A generator set of 1,220 kg is dragged over a site by 60 mm holes in the 4 mm webs of its skid rails, and each hole needs reinforcing on the web's outer face. With a friction of 0.5 the pull is 6 kN, and it may all come on one hole. Measured from the hole's centre, the inner face of a 45-degree end plate passes at 47 mm, and the rail's flanges leave 86 mm of depth outboard of the web; the set stands in the rain, and 1,200 pieces a year are needed.

A hook or shackle would bear on the bare edge of a 4 mm web. I weld a flat ring of 6 mm S235 round the hole, which makes the edge 10 mm thick and cuts the contact pressure to 40%.

The bore is 60, flush with the hole in the web. The outside is 86: its radius of 43 leaves about 4 mm to the sloping end plate, enough for a 3 mm fillet to run all round if the ring is welded on before the end plate; afterwards no torch gets into the gap. The ring can't carry the pull without the web: free of it, the ring would bend under a hook with 0.318 x 6,000 x 36.5 = 70,000 N mm, and its section of 13 x 6, with a modulus of 169 mm3, would see about 410 MPa, well past the 235 at which S235 yields. The weld passes the pull on to the web: 270 mm of fillet, 2.1 mm in the throat, see an average of 6,000 / 567 = 11 MPa. At least 17 mm of web are left between the hole and the end plate, and two shear lines of 17 x 4 see 6,000 / 136 = 44 MPa, a third of what S235 bears in shear before it yields.

A plain ring is quickest to cut by laser from plate. It is tumbled before welding, which takes off the burrs, and is powder coated with the skid. That doesn't make the hole fit for a textile sling: the ring's edges are barely rounded, and the web's edge behind them isn't tumbled at all, so the pull could cut a sling. Tow with a hook in the hole, and put any sling on the hook.

CAD program (FreeCAD, mm):

```python
"""Tow ring."""

import FreeCAD as App
import Part
from FreeCAD import Vector

TOW_D = 60
TOW_RING_D = 86
TOW_RING_T = 6


def ring(outer, inner, thickness):
    return Part.makeCylinder(outer / 2, thickness).cut(Part.makeCylinder(inner / 2, thickness))


result = ring(TOW_RING_D, TOW_D, TOW_RING_T)
Part.show(result)
```
